This block closes the bottom of a dosing chamber and turns the adhesive forward to the outlet valve. Pressure pulses to 300 bar at 60 °C. Datum: centre of its top face, z up, front towards −y.

Above stands the chamber sleeve, with a 15.96 mm spigot 9 mm long, an O-ring on it and a 6 mm outlet. With the adhesive, it pushes down with 29.7 kN. Four M8 screws from below, with 16 mm washers and 17 kN preload each, run at (±21, ±21) up through the jacket that stands round the sleeve; a 5 mm dowel locates the jacket at (12, 25).

The outlet valve bolts to the plane y = −35. Its 6 mm inlet is at z = −23, sealed by a 9 × 2 O-ring. Its M5 threads are at x = ±30, z = −8 and −26, and its 4 mm dowels at x = ±15, z = −11.

Also to fit: an M14 × 1.5 pressure sensor at the back, whose 8 mm nose ends 32 mm from its seat, and an M10 × 1 rupture disc below, whose nose ends 15 mm from its seat. Both must end flush with the passage. A heater with a 13 mm cap is drawn down behind the block at (31, 44), so no screw head may stand out there. Yearly need: 300.

Four pressure connections meet in one block, so I mill it from 6061 from both ends and port it from front and back. It is then hard anodised, with wetted bores, seats, dowel holes and threads masked. The coat would take 0.04 mm off the 16 mm bore, which is all the play that the spigot has, and would weaken the passages' edges against pulses.

The two noses set its size. A 6 mm passage at z = −23 has its floor at −26, so the 15 mm disc puts the underside at −41. The 32 mm sensor puts the back at y = 35. Its 8 mm bore is 32.2 mm deep: at just 32 mm, the nose could land on the bore's floor before the seat closes and seals. The block is 74 mm wide, which leaves metal outside the M5 screws.

The sleeve's spigot enters a 16 mm bore with a 20° lead-in, so its O-ring is not cut. The passage drops from it, meets the forward drilling and ends at the disc. No long blind leg is left for adhesive to age in.

M8 heads and washers sink 9.6 mm. Each washer presses with 17 kN / 137 mm² = 124 MPa, which is why hardened washers go under the heads. The M5 heads sink 10.5 mm into the back. The edges where the passages cross see the highest stress; they need a pressure-pulse test.

The model, in CadQuery:

```python
"""Foot. Its origin is the middle of its underside, 41 mm below the brief's datum.

Levels such as FEED_Z count from the machine's zero, where the underside lies at 168 and the top face at 209.
"""

from math import radians, tan
import cadquery as cq

BACK = (0, 1, 0)
FRONT = (0, -1, 0)
UP = (0, 0, 1)
DOWN = (0, 0, -1)
EDGE, CORNER = 0.5, 1  # chamfers of edges, and of a block's upright corners
TIGHT = -0.02
RAMP, MOUTH = 20, 0.75  # lead-in of each edge that an O-ring passes: its angle, and its height at a bore's mouth
POINT = 140
CLEARANCE = {3: 3.4, 4: 4.5, 5: 5.5, 6: 6.6, 8: 9}
CAP_HEAD = {3: (5.5, 2.5), 4: (7, 3), 5: (8.5, 4), 6: (10, 5), 8: (13, 6)}  # ISO 4762: head, key
WASHER = (8.4, 16, 1.6)  # ISO 7089, 300 HV, under the M8 screws: bore, outer diameter, thickness


class Holes:
    """Like holes whose mouths `at` lie in a face that looks along `way`."""

    def __init__(self, kind, at, way, d, depth, through=False, pitch=0, head=(), point=POINT, ramp=0):
        self.kind = kind  # drill, flat (flat-bottomed), tap, ream or bore
        self.at = at
        self.way = way
        self.d = d
        self.depth = depth
        self.through = through
        self.pitch = pitch
        self.head = head  # counterbore: diameter, depth
        self.point = point
        self.ramp = ramp  # height of a bore's lead-in for O-rings

    @property
    def core(self):
        """Diameter and depth of the drilled hole under a thread or a reamed length."""
        if self.kind == "tap":
            return round((self.d - self.pitch) * 20) / 20, self.depth + (0 if self.through else 3 * self.pitch)
        return round(self.d - 0.2, 1), self.depth + (0 if self.through else 1)


def tapped(at, way, d, depth, pitch):
    return Holes("tap", at, way, d, depth, pitch=pitch)


def cleared(at, way, screw, thick, sunk=0):
    """Through holes for a cap screw, counterbored `sunk` deep."""
    return Holes("drill", at, way, CLEARANCE[screw], thick, True, head=(CAP_HEAD[screw][0] + 1, sunk) if sunk else ())


def washered(at, way, thick):
    """Through holes for an M8 cap screw that is sunk with its washer."""
    return Holes("drill", at, way, CLEARANCE[8], thick, True, head=(WASHER[1] + 1, 8 + WASHER[2]))


def ramp_length(height):
    return height / tan(radians(RAMP))


def on_z(z, spots):
    return [(x, y, z) for x, y in spots]


def corners(x, y):
    return [(x, y), (-x, y), (-x, -y), (x, -y)]


FOOT_Z = 168
JACKET_Z = 209
JACKET_DOWEL = [(12, 25)]
DOWEL_DEPTH = 8
FOOT_W = 74
FOOT_D = 70
FOOT_H = JACKET_Z - FOOT_Z
PASSAGE = 6
PORT_D = 16
SLEEVE_Z = 200
SMALL_RING = (9, 2)
TIE_SCREWS = corners(21, 21)
FEED_Z = 186
OUTLET_SCREWS = [(x, z) for x in (-30, 30) for z in (183, 201)]
OUTLET_DOWELS = [(-15, 198), (15, 198)]
SLEEVE_SPIGOT = JACKET_Z - SLEEVE_Z
FACE_SEAL = (SMALL_RING[0] + 2 * SMALL_RING[1], 1.5)  # recess of an O-ring between two faces
FOOT_HOLES = dict(
    sleeve=Holes("bore", [(0, 0, FOOT_H)], UP, PORT_D, SLEEVE_SPIGOT + 0.2, ramp=MOUTH),
    down=Holes("drill", [(0, 0, FOOT_H)], UP, PASSAGE, JACKET_Z - FEED_Z),
    ties=washered(on_z(0, TIE_SCREWS), DOWN, FOOT_H),
    jacket_dowel=Holes("ream", on_z(FOOT_H, JACKET_DOWEL), UP, 5 + TIGHT, DOWEL_DEPTH),
    # a rupture disc lies flush in the passage's floor; it vents downward at 380 bar, under the 400 of seals and sensor
    burst_port=tapped([(0, 0, 0)], DOWN, 10, 9, 1),
    burst=Holes("drill", [(0, 0, 0)], DOWN, PASSAGE, FEED_Z - FOOT_Z, True),
    forward=Holes("drill", [(0, -FOOT_D / 2, FEED_Z - FOOT_Z)], FRONT, PASSAGE, FOOT_D / 2 + 4, head=FACE_SEAL),
    dowels=Holes("ream", [(x, -FOOT_D / 2, z - FOOT_Z) for x, z in OUTLET_DOWELS], FRONT, 4 + TIGHT, 6),
    outlet=cleared([(x, FOOT_D / 2, z - FOOT_Z) for x, z in OUTLET_SCREWS], BACK, 5, FOOT_D, 10.5),  # sunk, so that the heater behind the block draws past them
    sensor_port=tapped([(0, FOOT_D / 2, FEED_Z - FOOT_Z)], BACK, 14, 13, 1.5),
    sensor=Holes("flat", [(0, FOOT_D / 2, FEED_Z - FOOT_Z)], BACK, 8, (FOOT_D - PASSAGE) / 2 + 0.2))  # deeper than the nose is long, so that the sensor's seat closes first


def turned(*points):
    """Solid of revolution about Z from (radius, z) points."""
    return cq.Workplane("XZ").polyline(points).close().revolve(360, (0, 0), (0, 1))


def ramp(d, height):
    """Lead-in of a bore whose mouth is at the origin."""
    length = ramp_length(height)
    return turned((0, 0), (d / 2 + height, 0), (d / 2, -length), (0, -length))


def drill(body, holes):
    for h in holes.values():
        tool = cq.Workplane("XY").circle(h.d / 2).extrude(-h.depth)
        if h.head:
            tool = tool.union(cq.Workplane("XY").circle(h.head[0] / 2).extrude(-h.head[1]))
        if h.ramp:
            tool = tool.union(ramp(h.d, h.ramp))
        if not h.through and h.kind in ("drill", "tap", "ream"):
            d, depth = (h.d, h.depth) if h.kind == "drill" else h.core
            tip = d / 2 / tan(radians(h.point / 2))
            tool = tool.union(turned((0, 0), (d / 2, 0), (d / 2, -depth), (0, -depth - tip)))
        for at in h.at:
            mouth = cq.Plane(origin=at, normal=h.way)
            body = body.cut(cq.Workplane(obj=tool.val().moved(mouth.location)))
    return body


foot = (
    cq.Workplane("XY")
    .box(FOOT_W, FOOT_D, FOOT_H, centered=(True, True, False))
    .edges("|Z").chamfer(CORNER)
    .faces("<Z or >Z").edges().chamfer(EDGE)
)

result = drill(foot, FOOT_HOLES)
```
